Along each flank of a toy car, one piece links the deck to both axles and serves as their bearing. The axles are 2 mm steel rods, 107 mm apart at the same height, turning at about 420 rpm without oil. Measured from the rear axle, the deck's tabs, 12 mm wide and 3 mm thick, come through at x = 30.5 and 76.5 with their undersides 8 mm above the axle line. The piece fills the 3 mm between the deck's edge and the keys that lock it, and the wheels' 4.6 mm hubs rub on its outer face. When a hand leans on the car, each tab presses down with 25 N. A child slides it on and off. The yearly need is 60,000, and one shape should fit both flanks.

The gap fixes the thickness, so this is 3 mm plywood, cut by laser with both axle holes and both slots in one pass. That holds the wheelbase without any setting.

A straight bar that held both the axles and the tabs would be about 21 mm high. Instead an 11.6 mm band runs level round the tabs and drops 9.2 mm at 35 degrees to each axle. It is the same from either end, so it fits both flanks.

The slots have 0.6 mm of play in length and 0.3 mm in height, and the tab rests on the slot's floor. There are 4.6 mm of wood below and 3.7 mm above. A tab's 25 N at 30.5 mm from the axle makes 760 N mm, or about 12 MPa across the slot.

The axle holes are 2.4 mm, which lets the rods turn freely in dry wood. At 25 N the bearing pressure is 25 / (2 x 3) = 4 MPa.

The model, in OpenSCAD:

```openscad
// Rail. The origin is the rear axle's hole.

$fn = 96;

eps = 0.01;
PLY = 3;
NIB_W = 0.5;  // what is left of a bridge that held a plate in the kit's sheet
NIB_H = 0.15;
WHEELBASE = 107;
AXLE_HOLE = 2.4;  // plain bearing in the rail
WHEEL_R = 18;
DECK_TOP = 29;
TAB_PITCH = 46;
TAB_W = 12;
TAB_X = [for (way = [-1, 1]) WHEELBASE / 2 + way * TAB_PITCH / 2];
RAIL_W = 11.6;
RAIL_MID = 27.2;
RAIL_DROOP = 35;
RAIL_BEND_R = 10;
RAIL_SLOT_LONG = 0.6;  // play round a tab, which rests on the slot's floor
RAIL_SLOT_HIGH = 0.3;
RAIL_NIB_X = 20;

rise = RAIL_MID - WHEEL_R;
run = rise / tan(RAIL_DROOP);

function arc(centre, r, from, to) =
    let (steps = ceil($fn * abs(to - from) / 360))
    [for (i = [0:steps])
        let (a = from + (to - from) * i / steps)
        centre + r * [cos(a), sin(a)]];

// Stands across an edge that runs along x.
module nib() {
    square([NIB_W, 2 * NIB_H], center = true);
}

// A band of constant width with round ends, bent down towards both axles.
module band() {
    bend_x = run + RAIL_BEND_R * tan(RAIL_DROOP / 2);
    rear_bend = [bend_x, rise - RAIL_BEND_R];
    front_bend = [WHEELBASE - bend_x, rise - RAIL_BEND_R];
    inner_r = RAIL_BEND_R - RAIL_W / 2;
    outer_r = RAIL_BEND_R + RAIL_W / 2;
    rear = 90 + RAIL_DROOP;
    front = 90 - RAIL_DROOP;

    polygon(concat(
        arc([0, 0], RAIL_W / 2, rear, rear + 180),
        arc(rear_bend, inner_r, rear, 90),
        arc(front_bend, inner_r, 90, front),
        arc([WHEELBASE, 0], RAIL_W / 2, front - 180, front),
        arc(front_bend, outer_r, front, 90),
        arc(rear_bend, outer_r, 90, rear)
    ));
}

module rail() {
    linear_extrude(PLY) {
        difference() {
            band();
            for (x = [0, WHEELBASE])
                translate([x, 0])
                    circle(d = AXLE_HOLE);
            for (x = TAB_X)
                translate([x - (TAB_W + RAIL_SLOT_LONG) / 2, DECK_TOP - PLY - WHEEL_R])
                    square([TAB_W + RAIL_SLOT_LONG, PLY + RAIL_SLOT_HIGH]);
        }
        translate([RAIL_NIB_X, rise + RAIL_W / 2])
            nib();
        translate([WHEELBASE - RAIL_NIB_X, rise - RAIL_W / 2])
            nib();
    }
}

rail();
```
